- A corner key on a toy's five-key panel; it works one rubber dome.
- Datum: centre of the panel's round middle key. x runs to the toy's left, y up the panel, z outward.
- Frame window: corners at (1.2, 1.2), (14.0, 1.2), (15.4, 13.7) and (1.2, 13.7), less a circle of 8.7 mm radius about the datum. The two upper corners have radii of 2 mm (inner) and 3 mm (outer). Frame face at z = 1, back at z = -0.8.
- Dome: centre (9.3, 8.6), top at z = -3.5, 8 mm across at its foot. The mat's sheet is at z = -6.8.
- Contact after 1 mm of travel; damage to the dome beyond about 1.3 mm.
- A 4.3 mm screw boss stands behind the frame at (0, 14.6).
- Thumbs will press any corner.
- Yearly need: 100,000.

An L-shaped key pressed at a corner tends to tilt, so its supports matter more than its face. Three 1.6 mm legs stand near its far ends, at (1.6, 11.0), (11.0, 1.6) and (14.1, 12.4), with the plunger inside their triangle. They reach the mat's sheet after 1.3 mm of travel, so a hard press at any corner ends on a leg and not on the dome.

The face follows the window with 0.2 mm of gap and stands 1 mm proud of the frame. A flange 0.6 mm wider than the window holds the key from behind; it is notched round the screw boss.

ABS is moulded to this outline in one shot. The back is hollowed to a 1.5 mm top and 1.1 mm sides, against sink marks on the visible face. A solid plunger would defeat this: it would be 2.9 mm thick where it meets the top, nearly twice the top's own thickness, and would leave a sink mark above it. So the plunger has a core hole from its tip to the underside of the top, at z = 0.5. The hole narrows with its draft from 1.4 to 1.3 mm; that leaves the plunger a wall of 0.7 mm at the tip and 0.8 mm at the top, about half the top's.

The part in CadQuery (millimetres):

```python
"""Upper left key."""

import math
import cadquery as cq

THIN = 1.5
DRAFT = 0.75
PANEL = [(18.8, 17, 6), (8.5, -76, 3)]
PANEL_FACE = 1
PANEL_RIM = 3
PANEL_BAR = 2.4
KEY_D, KEY_REACH, KEY_TOP, KEY_TRAVEL = 12.6, 13.7, 2, 1
KEY_SPOTS = {"Upper left key": (9.3, 8.6)}
MAIN_BOARD_Z, MAT_TOP = -7.8, -3.5
TOP_SCREW, TOP_BOSS = (0, 14.6), 4.3  # holds the board above the keys
KEY_LEG, KEY_OVERTRAVEL = 1.6, 0.3  # the legs land on the mat's sheet


def tan(degrees):
    return math.tan(math.radians(degrees))


def post(d, z0, z1, at=(0, 0), draft=DRAFT):
    """A boss or hole, d across at z0, which grows toward z1."""
    high = z1 - z0
    return cq.Workplane(obj=cq.Solid.makeCone(d / 2, d / 2 + high * tan(draft), high, cq.Vector(*at, z0)))


def pin(d, z0, z1, at=(0, 0)):
    return cq.Workplane("XY", origin=(*at, z0)).circle(d / 2).extrude(z1 - z0)


def panel_half(y):
    """Half the width inside the frame's rim."""
    (x0, y0, _), (x1, y1, _) = PANEL
    return x1 + (x0 - x1) * (y - y1) / (y0 - y1) - PANEL_RIM


def key_plug(grow, z0, z1):
    """A key's window in the frame, grown or shrunk."""
    low, high = PANEL_BAR / 2, KEY_REACH
    corners = [(PANEL_BAR / 2, low), (panel_half(low), low), (panel_half(high), high), (PANEL_BAR / 2, high)]
    return (
        cq.Workplane("XY", origin=(0, 0, z0))
        .polyline(corners).close()
        .offset2D(grow, "intersection")
        .extrude(z1 - z0)
        .edges("|Z and <Y").fillet(max(0.8 + grow, 0.3))
        .edges("|Z").edges(">X").fillet(3 + grow)
        .edges("|Z").edges(">Y").edges("<X").fillet(2 + grow)
        .cut(pin(KEY_D + 2 * PANEL_BAR - 2 * grow, z0 - 1, z1 + 1))
    )


KEY_SEAT = PANEL_FACE - 1.8
MAT_SHEET = 1
KEY_FOOT = MAIN_BOARD_Z + MAT_SHEET + KEY_TRAVEL + KEY_OVERTRAVEL

name = "Upper left key"

x, y = KEY_SPOTS[name]
near, far = PANEL_BAR / 2 + 0.4, KEY_REACH - 2.7
corner = (panel_half(KEY_REACH) - 1.3, KEY_REACH - 1.3)
legs = [(near, far), (far, near), corner]

cap = key_plug(-0.2, KEY_SEAT, KEY_TOP).faces(">Z").edges().chamfer(0.3)
cap = cap.union(key_plug(0.6, KEY_SEAT - 1, KEY_SEAT).cut(pin(TOP_BOSS + 0.6, -5, 0, TOP_SCREW)))  # the flange behind the frame
cap = cap.cut(key_plug(-1.3, KEY_SEAT - 1, KEY_TOP - THIN))
cap = cap.union(post(2.8, MAT_TOP, KEY_TOP - 1, (x, y)))  # the plunger
cap = cap.cut(post(1.4, MAT_TOP, KEY_TOP - THIN, (x, y), -DRAFT))  # its core hole, against a sink mark in the face
for at in legs:
    cap = cap.union(post(KEY_LEG, KEY_FOOT, KEY_SEAT - 0.8, at))

result = cap
```
